- Joins a robot arm's gripper to its wrist, and holds the gripper level through a rod.
- Datum: wrist axis; x ahead, z up.
- Gripper body: two level plates, 3 mm thick, with a 2.5 mm gap between them, centred on z = 0. Both have a notch from x = -6.6 to 6.6 for this piece. Screws through both plates stand at x = ±14.5.
- Wrist: an M3 screw on the axis, from the outer side, fixed here.
- Levelling rod: pinned at x = 8, z = 18 by an M3 screw, also fixed here.
- A servo's case stands 0.65 mm behind the inner face.
- Loads: half of 47 g, and up to 2 N from the rod.
- No glue, and no fasteners into the plates.
- 2,000 a year, for classrooms.

The two plates are screwed together anyway, so they can clamp this piece by its shape. It stands upright and is cut by laser from 3 mm acrylic.

A block 13 mm long and 8.5 mm high fills the notches of both plates. Arms 2.5 mm high reach 4.5 mm further at each end and lie in the gap, so the lug can move neither up nor down. They end at x = ±11, clear of the plate screws.

The lever to the rod's pin is 7 mm wide. Where it leaves the upper plate its edge is at x = 5.7, still inside the notch. Both pins get 2.7 mm holes, in which M3 screws form their thread, with at least 2.15 mm of sheet round them.

The part in FreeCAD (millimetres):

```python
"""Right lug, drawn flat: the origin is on the wrist axis, y here is the brief's z, and the sheet runs from its inner face at z = 0 to its outer face."""

import math
import FreeCAD as App
import Part
from FreeCAD import Vector

T = 3  # acrylic sheet
TAB_LEAD = 0.5  # lead-in on the corners of a tab
PILOT = 2.7  # an M3 screw forms its own thread; wide, as acrylic is brittle
EAR_T = 2.5
FRONT_PIN = (8, 18)
LUG_L = 13
LUG_ARMS = 22  # between the plates
SMALL_END_R = 3.5


def polar(r, angle, origin=(0, 0)):
    return Vector(origin[0] + r * math.cos(math.radians(angle)), origin[1] + r * math.sin(math.radians(angle)), 0)


def heading(a, b):
    return math.degrees(math.atan2(b[1] - a[1], b[0] - a[0]))


def holes(d, *points):
    return [Part.makeCylinder(d / 2, T + 2, Vector(x, y, -1)) for x, y in points]


def lead_in(shape):
    """Chamfers the tabs that stand furthest out along y."""
    uprights = [e for e in shape.Edges if e.BoundBox.ZLength > T / 2]
    reach = max(abs(e.CenterOfMass.y) for e in uprights)
    return shape.makeChamfer(TAB_LEAD, [e for e in uprights if abs(e.CenterOfMass.y) > reach - 0.01])


def taper(r0, length, r1, angle=0):
    """A lever from a hub at the origin to a smaller end, with straight flanks."""
    lean = math.degrees(math.acos((r0 - r1) / length))
    end = polar(length, angle)
    a, b = polar(r0, angle - lean), polar(r1, angle - lean, end)
    c, d = polar(r1, angle + lean, end), polar(r0, angle + lean)
    outline = Part.Wire([
        Part.LineSegment(a, b).toShape(),
        Part.Arc(b, polar(r1, angle, end), c).toShape(),
        Part.LineSegment(c, d).toShape(),
        Part.Arc(d, polar(r0, angle + 180), a).toShape(),
    ])
    return Part.Face(outline).extrude(Vector(0, 0, T))


def lug_cross():
    """The block that stands in both gripper plates, and the arms that they clamp."""
    width = EAR_T + 2 * T
    block = Part.makeBox(LUG_L, width, T, Vector(-LUG_L / 2, -width / 2, 0))
    arms = Part.makeBox(LUG_ARMS, EAR_T, T, Vector(-LUG_ARMS / 2, -EAR_T / 2, 0))
    return block.fuse(arms).removeSplitter()


lug = lead_in(lug_cross())
lug = lug.fuse(taper(SMALL_END_R, math.hypot(*FRONT_PIN), SMALL_END_R, heading((0, 0), FRONT_PIN))).removeSplitter()
lug = lug.cut(holes(PILOT, (0, 0), FRONT_PIN))

result = lug
Part.show(result)
```
